The left side of an upright controller case, 225 mm deep, is closed by this removable cover, which also holds the left edges of the panels around it. Take the case's left face, front face and panel's lower edge as zero. The front panel's back lies at depth 1.2 mm; its screws come in 5.5 mm from the left, M3 at heights 17 and 264 and M2.5 at 210. End plates lie against heights 3.6 and 278.8 mm, each with an M3 screw at 5.5 mm from the left, depth 8.5. At the rear a solid ledge fills depths 214 to 225, its face 1.2 mm in, with M3 threads at depth 219, heights 60 and 220. A circuit board stands 12.4 mm in. It carries only handling loads. Make 800 a year.

Three neighbouring panels need threads along this side, so the cover is a shallow tray: one flat side with flanges at front, top and bottom. I cut it by laser from 1.21 mm 5052, which bends well at an inside radius of one thickness. The flanges are 11 mm wide and stay short of the circuit board.

Sheet this thin holds too little thread, so five clinch nuts go into 4.2 mm holes in the flanges: three in front, one above and one below. Their centres lie 5.5 mm from the outer face, which puts each hole's edge 1 mm from the bend. A hole cut beforehand would be pulled oval, so these are drilled after bending.

The top and bottom flanges end at depth 213 mm, 1 mm before the ledge. There the flat side lies on the ledge, and two M3 screws through 3.4 mm holes hold it. Once the display is off, which hides one of them, removing the screws round its edge frees the whole side.

CAD program (FreeCAD, mm):

```python
"""Side cover. x is the controller's depth, y its height."""

import math

import FreeCAD as App
import Part
from FreeCAD import Vector

CLEAR = {2: 2.2, 2.5: 2.9, 3: 3.4, 4: 4.5}
WIDTH, HEIGHT, DEPTH = 70, 280, 225
SHEET, BEND_R, FLANGE_W = 1.21, 1.21, 11
EDGE = 5.5  # from a side to the screws
FOOT = 2.4  # the heads of the lower screws end level with the panel
CHASSIS_Z, CHASSIS_L = FOOT + SHEET, HEIGHT - FOOT - 2 * SHEET
PORT_L = 12
END_SCREW_YS = (8.5, 219)
PANEL_SCREW_HEIGHTS, SIDE_SCREW_HEIGHTS = (17, 264), (60, 220)
CLINCH_HOLE = 4.2
DISPLAY_H = 83
DISPLAY_AT = (WIDTH / 2, HEIGHT - DISPLAY_H / 2)
DISPLAY_SCREWS = [(30, 4.7), (EDGE - WIDTH / 2, -28.5)]
UP = Vector(0, 0, 1)


def drilled(d, depth, point, way):
    return Part.makeCylinder(d / 2, depth, point, -way)


DISPLAY_MOUNTS = [(DISPLAY_AT[0] + x, DISPLAY_AT[1] + y) for x, y in DISPLAY_SCREWS]
BEND = BEND_R + SHEET
SIDE_YS, SIDE_HEIGHTS, SIDE_FLANGE_END = (SHEET + BEND, DEPTH), (CHASSIS_Z + BEND, CHASSIS_Z + CHASSIS_L - BEND), DEPTH - PORT_L
SIDE_SCREWS = [(END_SCREW_YS[1], z) for z in SIDE_SCREW_HEIGHTS]
CLINCH_SEATS = [*[(Vector(SHEET, z, EDGE), Vector(-1, 0, 0)) for z in (*PANEL_SCREW_HEIGHTS, DISPLAY_MOUNTS[1][1])],
                *[(Vector(END_SCREW_YS[0], z + way * BEND, EDGE), Vector(0, way, 0)) for z, way in zip(SIDE_HEIGHTS, (-1, 1))]]


def flange(start, outward, length):
    start, outward = Vector(*start, 0), Vector(*outward, 0)

    def at(out, up):
        return start + outward * out + UP * up

    def bend(r):
        s = r * math.sin(math.pi / 4)
        return Part.Arc(at(0, BEND - r), at(s, BEND - s), at(r, BEND)).toShape()

    profile = Part.Wire([
        bend(BEND),
        Part.makeLine(at(BEND, BEND), at(BEND, FLANGE_W)),
        Part.makeLine(at(BEND, FLANGE_W), at(BEND_R, FLANGE_W)),
        Part.makeLine(at(BEND_R, FLANGE_W), at(BEND_R, BEND)),
        bend(BEND_R),
        Part.makeLine(at(0, SHEET), at(0, 0)),
    ])
    return Part.Face(profile).extrude(UP.cross(outward) * length)


(y0, y1), (z0, z1) = SIDE_YS, SIDE_HEIGHTS
cover = Part.makeBox(y1 - y0, z1 - z0, SHEET, Vector(y0, z0, 0))
cover = cover.multiFuse([
    flange((y0, z1), (-1, 0), z1 - z0),
    flange((SIDE_FLANGE_END, z1), (0, 1), SIDE_FLANGE_END - y0),
    flange((y0, z0), (0, -1), SIDE_FLANGE_END - y0),
]).removeSplitter()

holes = [drilled(CLINCH_HOLE, SHEET, point, way) for point, way in CLINCH_SEATS]
holes += [drilled(CLEAR[3], SHEET, Vector(x, y, SHEET), UP) for x, y in SIDE_SCREWS]

result = cover.cut(holes)
Part.show(result)
```
